Under the sealed cover of an outdoor flowmeter (-40 to 60 °C, 3,000 a year), this shell holds the display and must pull off by hand and refit in any quarter turn. Measured forward from the ends of its carrier's three springy arms, 84.3 mm across, their barbs lie at -2.5 mm, 85.9 mm across, with three 3 mm lugs at 90° steps beside them, 5° anticlockwise of right, top and bottom as seen from the front, and reaching 44.7 mm from the centre; an 83.5 mm board lies at 0 to 1.6 mm, with 2.4 mm holes for 2.2 x 6.5 mm tapping screws at (±22, 29) and (±30, -22) mm, and carries a 6 mm thick screen, its 67 x 29 mm view centred 1.5 mm high, and three 5 mm high switches of 3.2 N at 17 mm pitch, 23 mm below centre, under 13 mm square keys with 1 mm flanges. The cover's ring turns round the shell, leaving 90.7 mm across from 2.9 mm forward and a lip at 10.6 mm.

One moulding in flame-retardant PC-ABS makes the face, the screw posts and the snap, with 2 mm walls.

A bead inside the rim narrows to 84.4 mm and hooks 0.75 mm a side behind the barbs. Its sloped flanks let the arms spring in when the shell is pushed on or pulled off. Four slots in the rim, 90° apart, take the three lugs, so the shell fits in any quarter and can't turn between them.

Four posts hold the board 6.4 mm behind the face's inner side. That leaves 0.4 mm over the screen. It also gives each key 0.4 mm of play, since flange and switch take 6 mm, so no key rests on its switch. The key openings are 13.6 mm, a gap of 0.3 mm all round.

The outside tapers from 90 mm at the rim to 88.2 mm at the face, which keeps it over 0.7 mm clear of the turning ring. The face stands 0.6 mm under the lip. A knock can't lift the shell off its barbs.

The model, in build123d:

```python
"""Display shell. z runs forward and y up; the ends of the carrier's arms lie at z = 46 (DISPLAY_Z)."""

from math import radians, tan
from build123d import *

FACE_Z, VIEW_W, VIEW_H, VIEW_Y = 56, 67, 29, 1.5
KEY_W, KEY_AT = 13, [(x, -23) for x in (-17, 0, 17)]
SHELL_D, SHELL_H, SHELL_DRAFT, WALL, DRAFT, BOARD_T = 90, 15, 4, 2, 1, 1.6
KEY_GAP = 0.3
KEY_FLANGE = 1
SWITCH_H = 5
KEY_PLAY = 0.4  # keeps keys off their switches, and the shell off the screen
SCREEN_T = KEY_FLANGE + SWITCH_H
DISPLAY_Z = FACE_Z - WALL - KEY_PLAY - SCREEN_T - BOARD_T
SHELL_POSTS = [(-22, 29), (22, 29), (-30, -22), (30, -22)]
SHELL_POST_D = 4.6
SHELL_PILOT = 1.75
ARM_D = 84.3
BARB_RAMP = 0.8
BARB_Z = DISPLAY_Z - 2.5
LUG_SLOT = 3.8
LUG_TURN = 5
LUG_DRAFT = 5


def turned(profile):
    """The solid of a closed (diameter, height) profile."""
    with BuildPart() as solid:
        with BuildSketch(Plane.XZ):
            with BuildLine():
                Polyline([(d / 2, z) for d, z in profile], close=True)
            make_face()
        revolve(axis=Axis.Z)
    return solid.part


def narrowed(d, length, draft):
    return d - 2 * abs(length) * tan(radians(draft))


def drafted(d, start, end, draft):
    """A round solid of diameter d at start, which narrows toward end."""
    return turned([(0, start), (d, start), (narrowed(d, end - start, draft), end), (0, end)])


def shell_outside():
    """Above the bead it tapers, clear of the retaining ring that turns round it."""
    rim = FACE_Z - SHELL_H
    waist = narrowed(SHELL_D, BARB_Z - rim, DRAFT)
    return turned([(0, rim), (SHELL_D, rim), (waist, BARB_Z), (narrowed(waist, FACE_Z - BARB_Z, SHELL_DRAFT), FACE_Z), (0, FACE_Z)])


def shell_room():
    """The inside of the display shell: the bead that snaps over the barbs, and four slots for the lugs, so it turns in quarters."""
    d, rim, crest = SHELL_D - 2 * WALL, FACE_Z - SHELL_H, ARM_D + 0.1
    with BuildPart() as room:
        with BuildSketch(Plane.XY.offset(rim)):
            with PolarLocations(d / 2, 4, LUG_TURN):
                Rectangle(3 * WALL, LUG_SLOT)
        extrude(amount=DISPLAY_Z + 0.3 - rim, taper=LUG_DRAFT)
        add(shell_outside(), mode=Mode.INTERSECT)
        add(turned([(0, rim), (d, rim), (crest, BARB_Z - BARB_RAMP - 0.4), (crest, BARB_Z - BARB_RAMP), (d, BARB_Z),
                    (narrowed(d, FACE_Z - WALL - BARB_Z, SHELL_DRAFT), FACE_Z - WALL), (0, FACE_Z - WALL)]))
    return room.part


ceiling = FACE_Z - WALL
with BuildPart() as shell:
    add(shell_outside())
    fillet(shell.edges().sort_by(Axis.Z)[-1], 1.5)
    add(shell_room(), mode=Mode.SUBTRACT)
    with Locations(SHELL_POSTS):
        add(drafted(SHELL_POST_D, DISPLAY_Z + BOARD_T, ceiling, -DRAFT))
    fillet(shell.edges().filter_by_position(Axis.Z, ceiling - 0.1, ceiling + 0.1), WALL / 4)
    with BuildSketch(Plane.XY.offset(ceiling)):
        with Locations((0, VIEW_Y)):
            Rectangle(VIEW_W, VIEW_H)
        with Locations(KEY_AT):
            RectangleRounded(KEY_W + 2 * KEY_GAP, KEY_W + 2 * KEY_GAP, 0.7 + KEY_GAP)
    extrude(amount=WALL, mode=Mode.SUBTRACT)
    with Locations(SHELL_POSTS):
        add(drafted(SHELL_PILOT, DISPLAY_Z + BOARD_T, ceiling, DRAFT / 2), mode=Mode.SUBTRACT)

result = shell.part
```
